Two of these webs hang a steering gearbox from each welded wheel bracket; eight a year.

Take x from the vehicle's centreline and z from the axle. The bracket's back plate faces you at x = 84.2. Its flanges' inner faces lie at z = ±66, the upper reaching x = 156, the lower 106. The gearbox has a flat side from z = -20 to 15, with M6 threads at x 133 and 190, z 7 and -8, and 8 mm pins at (121, 0) and (170, 3).

Steering loads a web with ±4 kN along x, 170 N m in-plane. Screw heads 10 mm across sit on the back plate at z 0 and ±57, their axes 7.5 mm from the web's outer face. Two cables, 6 and 5 mm, pass near (104, 36). From x = 124 outward, keep clear below z = -45: a guard comes out there sideways. From x = 162 outward, keep clear above z = 21 too: the steering crank and its bolt swing over there.

The load lies in the plane of the web, so a flat plate carries it well. It is laser-cut from 8 mm 6061-T6, which welds to the bracket. The screw holes are drilled in a jig after welding, because the heat moves the plate; the pin holes are drilled through web and gearbox together.

Each pin takes 2 kN of push and 170 / 0.049 = 3.5 kN of tilt, together 4 kN, or 63 MPa on the plate. The screws only clamp.

The outline runs full height along the back plate, then narrows to an arm from z = -22 to 17 at its tip, x = 204, just past the last screws. Its lower edge steps up to z = -44 at x = 120, so the guard passes beneath. A round notch at mid-height and cut corners interrupt the weld beside the three screw heads, so that a bead cannot foul them. A 22 mm hole takes both cables in a grommet.

The part in OpenSCAD (millimetres):

```openscad
// Gusset, the web: the brief's x and z are drawn as x and y, and the thickness runs along z.

$fn = 96;

CLEAR_M6 = 6.6;
SPINE = 152.4;
BACK_T = 8;
FLANGE_T = 10;
BACK_X = SPINE / 2 + BACK_T;
FLANGE_Z = 76;
FLANGE_REACH = 164;
BOTTOM_NOTCH = 106;
// they break the welds beside the screw heads on the back plate
SCALLOP = 9;
SNIPE = 16;
GUSSET_T = 8;
GUSSET_REACH = 204;
GUSSET_PORT = [104, 36, 22];  // x, y, diameter
GUSSET_KNEE = [120, -44];  // the lowered gear guard passes under the knee
GUSSET_R = 8;
STEER_SEAT = 15;
HOUSING_T = 35;
HOUSING_SCREWS = [for (x = [133, 190], z = [7, -8]) [x, z]];
HOUSING_DOWELS = [[121, 0], [170, 3]];
HOUSING_DOWEL = 8;
WEB_Z = FLANGE_Z - FLANGE_T;

top = FLANGE_REACH - 8;
shelf = STEER_SEAT + 2;

corners = [
    [BACK_X, -WEB_Z],
    [BOTTOM_NOTCH, -WEB_Z],
    GUSSET_KNEE,
    [top, GUSSET_KNEE[1]],
    [GUSSET_REACH, STEER_SEAT - HOUSING_T - 2],
    [GUSSET_REACH, shelf],
    [top, shelf],
    [top, WEB_Z],
    [BACK_X, WEB_Z]
];

function unit(v) = v / norm(v);

// Arc of radius r that rounds corner p between its neighbours a and b
function fillet(a, p, b, r, steps = 24) =
    let (
        u = unit(a - p),
        v = unit(b - p),
        half = acos(u * v) / 2,
        centre = p + unit(u + v) * r / sin(half),
        start = p + u * r / tan(half) - centre,
        from = atan2(start[1], start[0]),
        sweep = sign(cross(v, u)) * (180 - 2 * half)
    )
    [for (i = [0 : steps])
        let (t = from + sweep * i / steps)
        centre + r * [cos(t), sin(t)]];

module outline() {
    n = len(corners);
    polygon([
        for (i = [0 : n - 1])
            each abs(corners[i][1]) < WEB_Z
                ? fillet(corners[i - 1], corners[i], corners[(i + 1) % n], GUSSET_R)
                : [corners[i]]
    ]);
}

module rounded_rectangle(size, r) {
    offset(r = r)
        square([size[0] - 2 * r, size[1] - 2 * r], center = true);
}

module gusset() {
    linear_extrude(GUSSET_T)
        difference() {
            outline();
            translate([GUSSET_PORT[0], GUSSET_PORT[1]])
                circle(d = GUSSET_PORT[2]);
            translate([BACK_X, 0])
                circle(r = SCALLOP);
            for (y = [WEB_Z, -WEB_Z])
                translate([BACK_X, y])
                    rounded_rectangle([SNIPE, 2 * SNIPE], 5);
            for (p = HOUSING_SCREWS)
                translate(p)
                    circle(d = CLEAR_M6);
            for (p = HOUSING_DOWELS)
                translate(p)
                    circle(d = HOUSING_DOWEL);
        }
}

gusset();
```
